Here a water jet has to draw gas from a flask and deliver the mixture under water. Target: 30 mbar absolute with water at 20 °C, 8 L/min of free air.

Datum is the underside of the nozzle's flange, on the axis, in mm.

- Nozzle: flange 23.6 x 2.5, shoulder 18, tip 20 down; jet 4.5 wide, 19 m/s, 18 L/min. An 18 x 1.5 O-ring under the flange needs 20% squeeze.
- Supply pipe: male G3/4, end 4.9 up; its 24 washer presses on the flange and seals through 60° of turn either way.
- Vacuum hose, 6 bore, 12 outside, from a valve's barb 63 to the side, 43 up.
- Outlet: soft tube, 16 bore, pushed on.

Between 87 and 97 down, the pump's edge is 12 from the axis. Tank floor: 168 down. Solvent vapour passes through. It must come off for cleaning. 8,000 a year, two per pump.

The mixture must rise from near vacuum to atmosphere, about 98 kPa. A 7 mm mean throat gives an area ratio of 0.41 with the 4.5 mm jet. Mixing then raises 1,000 x 19² x 0.41 x 0.59 = 87 kPa. The diffuser must recover about 11 of the 31 kPa still in the stream. It opens to 11.6 mm, three times the throat's smallest area. Friction is left out, so this needs testing.

The throat is 35 mm long, to give water and gas room to mix. Polypropylene resists water and most vapours. It is moulded over two pins that meet at the narrowest point, so the throat tapers from 7.4 to 6.7 mm.

The G3/4 socket clamps the nozzle as it is screwed on. A recess 1.2 mm deep sets the O-ring's squeeze. The threads of pipe and socket must be moulded to start so that the suction barb faces the valve once seated; the washer's range, a third of a turn in all, only takes up the error. A barb 12 mm long below holds the outlet tube.

The part in build123d (millimetres):

```python
"""Ejector."""

from build123d import *

WALL = 3  # of the large mouldings
HOSE = 6
BORE, BARB_L, TOOTH = 4, 13, 4
RING_DEEP = 1.2
RING_WIDE = 1.9
NOZZLE_D = 18
PIPE = 26.44
PIPE_L = 11
PIPE_CORE, PIPE_SEAT = 24.1, 1.5  # the plain seat under each inside thread
PIPE_GAP = 2.4
THROAT_D = 7
JET_L = 20
JET_GAP = 4
NOZZLE_T = 2.5
THROAT_L, EJECTOR_L, EJECTOR_END, SUCTION_DROP, SUCTION_ROOT = 35, 99, 16, 9, 18
EJECTOR_SOCKET = PIPE_L + PIPE_GAP + NOZZLE_T
SILENCER_LAP = 12
CUT = Mode.SUBTRACT


def turned(*outline):
    """A solid of revolution about Z, from (radius, z) corners."""
    with BuildPart() as body:
        with BuildSketch(Plane.XZ):
            Polygon(*outline, align=None)
        revolve(axis=Axis.Z)
    return body.part


def barb(root, way, hose=HOSE, length=BARB_L):
    """The outline of a hose barb, from its root to its tip."""
    teeth = [p for s in range(1, length, TOOTH) for p in ((hose / 2, s), (hose / 2 + 0.5, s + 0.6))]
    return [(r, root + way * s) for r, s in [(hose / 2, 0), *teeth, (hose / 2, length)]]


def waterway(start, tip):
    """The bore of a moulded barb, widest at the tip."""
    return turned((0, start), (BORE / 2 - 0.01 * abs(tip - start), start), (BORE / 2, tip), (0, tip))


def pipe_socket(deep, seat=PIPE_SEAT):
    """The outline of a G3/4 socket, from its mouth to its floor at z = 0."""
    return [(PIPE / 2, deep), (PIPE / 2, seat), (PIPE_CORE / 2, seat), (PIPE_CORE / 2, 0)]


EJECTOR_BORE = [*pipe_socket(EJECTOR_SOCKET, NOZZLE_T), (NOZZLE_D / 2 + RING_WIDE, 0), (NOZZLE_D / 2 + RING_WIDE, -RING_DEEP), (NOZZLE_D / 2 + 0.05, -RING_DEEP), (8.8, -14),
                (THROAT_D / 2 + 0.2, -JET_L - JET_GAP), (THROAT_D / 2 - 0.15, -JET_L - JET_GAP - THROAT_L), (5.8, -EJECTOR_L)]  # socket, suction chamber, throat, diffuser
SUCTION = Pos(0, 0, -SUCTION_DROP) * Rot(0, 90, 0)

throat, r = JET_L + JET_GAP, THROAT_D / 2 + 2.5
with BuildPart() as ejector:  # z = 0 is the nozzle's seat
    add(turned((0, EJECTOR_SOCKET), (PIPE / 2 + WALL, EJECTOR_SOCKET), (PIPE / 2 + WALL, -2), (12, -3.5), (12, -15), (r, -throat - 2), (r, -throat - THROAT_L),
               (EJECTOR_END / 2, SILENCER_LAP + 3 - EJECTOR_L), (EJECTOR_END / 2 + 1.5, SILENCER_LAP + 1 - EJECTOR_L), (EJECTOR_END / 2 + 1.5, SILENCER_LAP - EJECTOR_L),
               *barb(SILENCER_LAP - EJECTOR_L, -1, EJECTOR_END + 0.2, SILENCER_LAP), (0, -EJECTOR_L)))
    add(SUCTION * turned((0, 0), (4.2, 0), (4.2, SUCTION_ROOT), *barb(SUCTION_ROOT, 1), (0, SUCTION_ROOT + BARB_L)))
    add(turned((0, EJECTOR_SOCKET), *EJECTOR_BORE, (0, -EJECTOR_L)), mode=CUT)
    add(SUCTION * waterway(0, SUCTION_ROOT + BARB_L), mode=CUT)

result = ejector.part
```
